- Datum: the elbow axis of a desktop robot arm, midway between its servo's discs, with this link level.
- The link joins the elbow to the wrist servo, and its own weight loads every joint behind it.
- Elbow discs: faces 18.3 to each side, 19.2 mm across, four M3 on a 14 circle. One drives; the other floats out by 0.4. The centre screw stands 0.9 proud.
- Plugs on the floating side, 14 behind the axis, reach 21.2 out. Travel: 90° down, 104° up.
- Wrist servo: axis 134.9 ahead and 5.2 up, tail pointing back to 99.8; 24.7 high, 32 wide: 15.6 to the output side and 16.4 to the other, where ridges stand out 1.1 and 1.7 more. Its plugs, 120.8 ahead on the floating side, reach 21.2 out. Two 2 mm screws at height −5, 105.9 ahead on the output side and 102.1 on the other.
- A collar slides on from the front over 118.6 to 90.6 ahead, 46.5 wide and 23.9 high inside, and closes the servo in from above.
- Elbow torque: 2.94 N m.
- A cable runs along the floating side. 1,000 a year, indoors.

Low weight and stiffness in the vertical plane decide this link. It is PLA, printed lying on its underside, so that bending follows the layers. The cable clip's upper lip then starts in the air, so its hooks are printed on support.

The body is 130 mm long and 23.4 mm high. That height lets its front end fit the collar without a step, with 0.25 mm of play. The servo lies there in an open trough.

The flanks are hollow, with 1.2 mm skins braced by 0.9 mm webs. The driven cheek takes all the torque: 2.94 / 0.0222 = 132 N in each skin. On 8.3 mm of width inside the rounded edge that is 13 MPa.

The fork is 37.0 mm wide inside, so the floating disc can draw out to its cheek. That cheek is thinner, 10.9 mm against 13.3, and thins further toward its end, where the plugs' wires pass. Notches clear the plugs to 105° each way. One clip holds the cable.

The part in CadQuery (millimetres):

```python
"""Forearm."""

import math
import cadquery as cq

FOREARM_LENGTH, WRIST_RISE = 134.9, 5.2
THROUGH = 60  # length of a cut that runs out of its piece
SERVO_NOSE, SERVO_TAIL, SERVO_WIDTH = -10.1, 35.1, 24.7
COVER_TOP = 15.6
COVER_BOTTOM = -16.4
TOP_RIDGE_Z, TOP_RIDGE_WIDTH = 16.7, 14
REAR_RIDGE_Z, REAR_RIDGE_WIDTH, REAR_RIDGE_X = -18.1, 18.2, (17, 29.5)
FIXING_Y = 10.25
FIXING_TOP = 29
FIXING_REAR = 32.8
HORN_FACE = 18.3
HORN_D = 19.2
HORN_CIRCLE = 14
SOCKET_X, SOCKET_Y = 14.1, 4.9
SOCKET_SIZE, SOCKET_FLOOR = (9.8, 4.9, 6), 0.8
PLUG_SIZE = (8.5, 3.5, 10)
PLUG_END = COVER_BOTTOM + SOCKET_SIZE[2] - SOCKET_FLOOR - PLUG_SIZE[2]  # on a servo, the plugs stand out past the idler horn
M3_HOLE, M3_SINK, M3_FLOOR = 3.2, 5.9, 3.2  # the screws take the horns' whole thread, and end short of the case
M2_HOLE, M2_SINK, M2_FLOOR = 2.2, 4.2, 1.8  # leaves two diameters of thread in the plastic
FIT = 0.2
LEAD_IN = 0.5
STOP_PLAY = 0.1  # at a face that a part is pushed up to
FORK_PLAY = 0.4  # a fork is so much wider than the horns; the idler floats on its boss, and its screws draw it out to the cheek
FORK_GAP, IDLER_FACE = 2 * HORN_FACE + FORK_PLAY, HORN_FACE + FORK_PLAY
PLUG_ROOM, WIRE_SPLAY = 0.4, (3, 8)  # reliefs in the idler cheeks: room round the plugs; how far and over what length the wires lean out
ELBOW_STOP = 105
FORK_R, FORK_OUT, EDGE_R = 11.7, 31.6, 4
GROOVE = 5.4, 3.8, 1.1  # lets the horn screw pass: width, width at its floor, depth
LAND_WIDTH, LAND_HEIGHT, LAND_END = 14, 1.2, 14  # seat that centres the horn
CROTCH_START, CROTCH_R, SLOT_WIDTH = 22, 9, 17.6
VENT, VENT_PITCH = 4.6, 8.8
CORE_WALL, CORE_BEVEL, CORE_START = 1.2, 3, 14
CORE_RIB = 0.9
CELL_LENGTH = 13
CLIP_LENGTH = 10.2
CLIP_HOOK = (5, 4), (0.9, 4), (0.9, 2.6), (3.3, 2.6), (3.9, 2)
SEAT_START, SEAT_END, SEAT_HALF, SEAT_R = 16.3, 44.3, 23, 3
SEAT_FLOOR, SEAT_RIM = WRIST_RISE + FORK_R, WRIST_RISE - FORK_R
SLEEVE_VENTS = (25.2, 35.3)
SOCKET_NOTCH = 18.4
FOREARM_IDLER_OUT, FOREARM_HALF, FOREARM_STEP = 29.6, 25.6, (-41.7, -50.7)
FOREARM_RAMP, FOREARM_CROTCH, FOREARM_SLOT, FOREARM_CLIP = ((-9, -29.6), (12, -21)), 50, 67.5, -16
FOREARM_CORE = (41, 50, 88)
SERVO_4 = cq.Location(cq.Plane((-FOREARM_LENGTH, 0, WRIST_RISE), (1, 0, 0), (0, 1, 0)))
LEVEL_FORK = cq.Location(cq.Plane((0, 0, 0), (-1, 0, 0), (0, 1, 0)))
HORN_HOLES = [(x * HORN_CIRCLE / math.sqrt(8), y * HORN_CIRCLE / math.sqrt(8)) for x in (1, -1) for y in (1, -1)]


def placed(part, location):
    return cq.Workplane(obj=part.val().moved(location))


def both_sides(half):
    """A closed outline from its half at +y."""
    return [*half, *[(x, -y) for x, y in reversed(half) if y]]


def screw_hole(d, sink, floor, point):
    """A counterbored hole that runs up from the clamped face at z = 0.

    The counterbore is a teardrop that prints without support, its point at that angle.
    """
    s = sink / 2 * math.sqrt(0.5)
    teardrop = (
        cq.Workplane(origin=(0, 0, floor))
        .moveTo(-s, s)
        .threePointArc((0, -sink / 2), (s, s))
        .lineTo(0, 2 * s)
        .close()
        .extrude(THROUGH / 2)
    )
    hole = cq.Workplane().circle(d / 2).extrude(floor).union(teardrop)
    return hole.rotate((0, 0, 0), (0, 0, 1), point - 90)


def fixing_holes(point):
    """Holes for the tapping screws, from where they meet the servo's covers."""
    hole = screw_hole(M2_HOLE, M2_SINK, M2_FLOOR, point)
    holes = cq.Workplane()
    for y in (FIXING_Y, -FIXING_Y):
        holes = holes.union(hole.translate((FIXING_TOP, y, COVER_TOP + FIT)))
        holes = holes.union(hole.mirror("XY").translate((FIXING_REAR, y, COVER_BOTTOM - FIT)))
    return holes


def servo_outline(play, rear_ridge=True):
    """The corners (y, z) of the servo seen from its tail, with play all round."""
    side, top, rear = SERVO_WIDTH / 2 + play, TOP_RIDGE_WIDTH / 2 + play, REAR_RIDGE_WIDTH / 2 + play
    half = [(top, TOP_RIDGE_Z + play), (top, COVER_TOP + play), (side, COVER_TOP + play), (side, COVER_BOTTOM - play)]
    if rear_ridge:
        half += [(rear, COVER_BOTTOM - play), (rear, REAR_RIDGE_Z - play)]
    return [*half, *[(-y, z) for y, z in reversed(half)]]


def servo_mouth(x):
    """The lead-in of a pocket whose rim lies at x."""
    rims = [
        cq.Wire.makePolygon([cq.Vector(x + depth, y, z) for y, z in servo_outline(FIT + LEAD_IN - depth)], close=True)
        for depth in (-LEAD_IN, LEAD_IN)
    ]
    return cq.Workplane(obj=cq.Solid.makeLoft(rims, True))


def servo_pocket(mouth):
    """The room for a servo that slides in tail first, with a lead-in at x = mouth."""
    body = (
        cq.Workplane("YZ", origin=(SERVO_TAIL, 0, 0))
        .polyline(servo_outline(FIT, False))
        .close()
        .extrude(SERVO_NOSE - SERVO_TAIL)
    )
    ridge = (
        cq.Workplane("YZ", origin=(REAR_RIDGE_X[1] + FIT, 0, 0))
        .polyline(servo_outline(FIT))
        .close()
        .extrude(SERVO_NOSE - SERVO_TAIL)
    )
    return body.union(ridge).union(servo_mouth(mouth))


def fork_lands(end=LAND_END):
    """Raised seats inside a fork, on which the horns' rims stop; x runs toward the link, and z toward the splined horn."""
    return (
        cq.Workplane()
        .pushPoints([(end / 2, 0, HORN_FACE - LAND_HEIGHT), (end / 2, 0, -IDLER_FACE)])
        .box(end, LAND_WIDTH, LAND_HEIGHT, centered=(True, True, False))
        .cut(cq.Workplane(origin=(0, 0, -THROUGH)).circle(HORN_D / 2 + STOP_PLAY).extrude(2 * THROUGH))
    )


def fork_cuts(point, radius=FORK_R):
    """Screw holes, sliding grooves and lead-ins of both cheeks of a fork."""
    wide, narrow, deep = GROOVE
    cuts = (
        cq.Workplane("YZ", origin=(wide / 2, 0, 0))
        .polyline([(-wide / 2, HORN_FACE), (wide / 2, HORN_FACE), (narrow / 2, HORN_FACE + deep), (-narrow / 2, HORN_FACE + deep)])
        .close()
        .extrude(-2 * radius)
    )
    hole = screw_hole(M3_HOLE, M3_SINK, M3_FLOOR, point)
    for x, y in HORN_HOLES:
        cuts = cuts.union(hole.translate((x, y, HORN_FACE)))
    lead_in = (
        cq.Workplane("XZ", origin=(0, radius, 0))
        .polyline([(1.5 - radius, HORN_FACE), (-1.5 - radius, HORN_FACE), (-1.5 - radius, HORN_FACE + 2 * LEAD_IN)])
        .close()
        .extrude(2 * radius)
    )
    return cuts.union(lead_in).mirror("XY", (0, 0, -FORK_PLAY / 2), union=True)


def plug_relief(stop):
    """Clears the plugs and their wires at both edges of a fork's idler cheek, with the joint turned to its stops."""
    near, deep = SOCKET_X - PLUG_SIZE[1] / 2 - PLUG_ROOM, PLUG_END - PLUG_ROOM
    far, deepest = near + WIRE_SPLAY[0], deep - WIRE_SPLAY[1]
    half = SOCKET_Y + PLUG_SIZE[0] / 2 + PLUG_ROOM
    plugs = (
        cq.Workplane("XZ", origin=(0, half, 0))
        .polyline([(near, COVER_BOTTOM), (near, deep), (far, deepest), (far + FORK_R, deepest), (far + FORK_R, COVER_BOTTOM)])
        .close()
        .extrude(2 * half)
    )
    return plugs.rotate((0, 0, 0), (0, 0, 1), 180 - stop).union(plugs.rotate((0, 0, 0), (0, 0, 1), stop - 180))


def crotch(depth):
    """The gap of a long link's fork: parallel, then closing to a round end at x = depth."""
    half = FORK_GAP / 2
    reach = depth - CROTCH_R - CROTCH_START
    lean = math.atan2(half, reach) - math.asin(CROTCH_R / math.hypot(half, reach))
    touch = (depth - CROTCH_R + CROTCH_R * math.sin(lean), CROTCH_R * math.cos(lean))
    return (
        cq.Workplane(origin=(0, 0, -THROUGH))
        .moveTo(-2 * FORK_R, half)
        .lineTo(CROTCH_START, half)
        .lineTo(*touch)
        .threePointArc((depth, 0), (touch[0], -touch[1]))
        .lineTo(CROTCH_START, -half)
        .lineTo(-2 * FORK_R, -half)
        .close()
        .extrude(2 * THROUGH)
    )


def flank_core(face, out, half, turns, depth):
    """The row of cells in one flank of a long link, at +y; x runs from the fork's axis toward the next servo."""
    cheek, slot = face + CORE_WALL, SLOT_WIDTH / 2 + CORE_WALL
    inner = (CORE_START, cheek), (CROTCH_START + 1, cheek), (depth - CORE_WALL - CORE_BEVEL, slot), (turns[2], slot)
    outer = (turns[2], half), (turns[1], half), (turns[0], out), (CORE_START, out)
    cells = round((turns[2] - CORE_START) / CELL_LENGTH)
    ribs = (
        cq.Workplane(origin=((CORE_START + turns[2]) / 2, 0, 0))
        .rarray((turns[2] - CORE_START) / cells, 1, cells - 1, 1)
        .box(CORE_RIB, 2 * THROUGH, THROUGH)
    )
    return (
        cq.Workplane(origin=(0, 0, CORE_WALL - FORK_R))
        .polyline([*inner, *[(x, y - CORE_WALL) for x, y in outer]])
        .close()
        .extrude(2 * (FORK_R - CORE_WALL))
        .faces("|Z")
        .edges()
        .chamfer(CORE_BEVEL)
        .cut(ribs)
    )


def web_core(start, end):
    """The cell in a long link's web, between its fork's gap and its slot."""
    return (
        cq.Workplane(origin=((start + end) / 2, 0, 0))
        .box(end - start - 2 * CORE_WALL, SLOT_WIDTH + 2 * (CORE_WALL - CORE_RIB), 2 * (FORK_R - CORE_WALL))
        .faces("|Z")
        .edges()
        .chamfer(CORE_BEVEL)
    )


def cable_clip(foot, length=CLIP_LENGTH, root=1):
    """Two facing hooks on the face z = 0, for a flat cable that runs along x."""
    hook = (
        cq.Sketch()
        .polygon([(foot, -root), (foot, 0), *CLIP_HOOK, (CLIP_HOOK[-1][0], -root), (foot, -root)])
        .vertices(">Y")
        .fillet(0.6)
    )
    return (
        cq.Workplane("YZ", origin=(-length / 2, 0, 0))
        .placeSketch(hook)
        .extrude(length)
        .mirror("XZ", union=True)
    )


def servo_seat():
    """The open trough that takes a servo, and over which its sleeve slides."""
    return (
        cq.Workplane(origin=(SEAT_START, SEAT_RIM, 0))
        .box(SEAT_END - SEAT_START, SEAT_FLOOR - SEAT_RIM, 2 * SEAT_HALF, centered=(False, False, True))
        .edges("|X and >Y")
        .fillet(SEAT_R)
        .faces("<X")
        .edges()
        .chamfer(LEAD_IN)
    )


def socket_notch():
    """Clears the plugs at the servo's idler side."""
    half = [(0, SERVO_WIDTH / 2), (SEAT_START, SERVO_WIDTH / 2), (SOCKET_NOTCH, FIXING_Y)]
    return cq.Workplane(origin=(0, 0, COVER_BOTTOM + 1)).polyline(both_sides(half)).close().extrude(-THROUGH / 3)


neck = SEAT_END - FOREARM_LENGTH
horn_side = [(FORK_R + 1, FORK_OUT), (FOREARM_STEP[0], FORK_OUT), (FOREARM_STEP[1], FOREARM_HALF), (neck, FOREARM_HALF)]
idler_side = [(neck, -FOREARM_HALF), (FOREARM_STEP[1], -FOREARM_HALF), (FOREARM_STEP[0], -FOREARM_IDLER_OUT), (FORK_R + 1, -FOREARM_IDLER_OUT)]
side_view = (
    cq.Workplane("XZ", origin=(0, THROUGH, 0))
    .moveTo(0, FORK_R)
    .threePointArc((FORK_R, 0), (0, -FORK_R))
    .lineTo(-FOREARM_LENGTH, -FORK_R)
    .lineTo(-FOREARM_LENGTH, FORK_R)
    .close()
    .extrude(2 * THROUGH)
)
arm = (
    cq.Workplane(origin=(0, 0, -FORK_R - 1))
    .polyline([*horn_side, *idler_side])
    .close()
    .extrude(2 * (FORK_R + 1))
    .intersect(side_view)
)
arm = (
    arm.edges()
    .filter(lambda e: e.BoundingBox().ymin * e.BoundingBox().ymax > 0 and e.BoundingBox().xlen > 1)
    .fillet(EDGE_R + 1)
)

# the idler cheek thins toward its tip, for the plugs' wires
ramp = (
    cq.Workplane(origin=(0, 0, -THROUGH))
    .polyline([*FOREARM_RAMP, (FOREARM_RAMP[1][0], FOREARM_RAMP[0][1])])
    .close()
    .extrude(2 * THROUGH)
)
slot = (
    cq.Workplane(origin=(-FOREARM_SLOT - THROUGH / 2, 0, -THROUGH))
    .slot2D(THROUGH, SLOT_WIDTH)
    .extrude(2 * THROUGH)
)
arm = (
    arm.cut(ramp)
    .cut(crotch(FOREARM_CROTCH).rotate((0, 0, 0), (0, 0, 1), 180).translate((0, -FORK_PLAY / 2, 0)))
    .cut(slot)
)
arm = (
    arm.edges()
    .filter(
        lambda e: abs(abs(e.Center().z) - FORK_R) < FIT
        and abs(e.Center().y) < HORN_FACE - 1
        and neck + 1 < e.Center().x < -CROTCH_START
    )
    .fillet(1.5)
)

arm = arm.union(placed(servo_seat(), SERVO_4))
for cut in (servo_pocket(SEAT_START), fixing_holes(-90), socket_notch()):
    arm = arm.cut(placed(cut, SERVO_4))

floor = WRIST_RISE - SERVO_WIDTH / 2 - FIT
arm = arm.cut(
    cq.Workplane(origin=(neck, 0, floor)).box(SERVO_WIDTH, SLOT_WIDTH, THROUGH, centered=(True, True, False))
)
vents = (
    cq.Workplane(origin=(sum(SLEEVE_VENTS) / 2 - FOREARM_LENGTH, 0, floor))
    .rarray(SLEEVE_VENTS[1] - SLEEVE_VENTS[0], VENT_PITCH, 2, 4)
    .polygon(4, VENT)
    .extrude(-FORK_R)
)
arm = arm.cut(vents)

arm = (
    arm.union(placed(fork_lands(), LEVEL_FORK))
    .cut(placed(fork_cuts(90), LEVEL_FORK))
    .cut(placed(plug_relief(ELBOW_STOP), LEVEL_FORK))
    .cut(cq.Workplane("XZ").circle(M3_HOLE / 2).extrude(-THROUGH))
)

clip_place = cq.Location(cq.Plane((FOREARM_CLIP, -FOREARM_IDLER_OUT, 0), (1, 0, 0), (0, -1, 0)))
arm = arm.union(placed(cable_clip(6.5), clip_place))

for face, out, axis in ((HORN_FACE, FORK_OUT, (0, 1, 0)), (IDLER_FACE, FOREARM_IDLER_OUT, (0, 0, 1))):
    core = flank_core(face, out, FOREARM_HALF, FOREARM_CORE, FOREARM_CROTCH)
    arm = arm.cut(core.rotate((0, 0, 0), axis, 180))
arm = arm.cut(web_core(-FOREARM_SLOT, -FOREARM_CROTCH))

result = arm
```
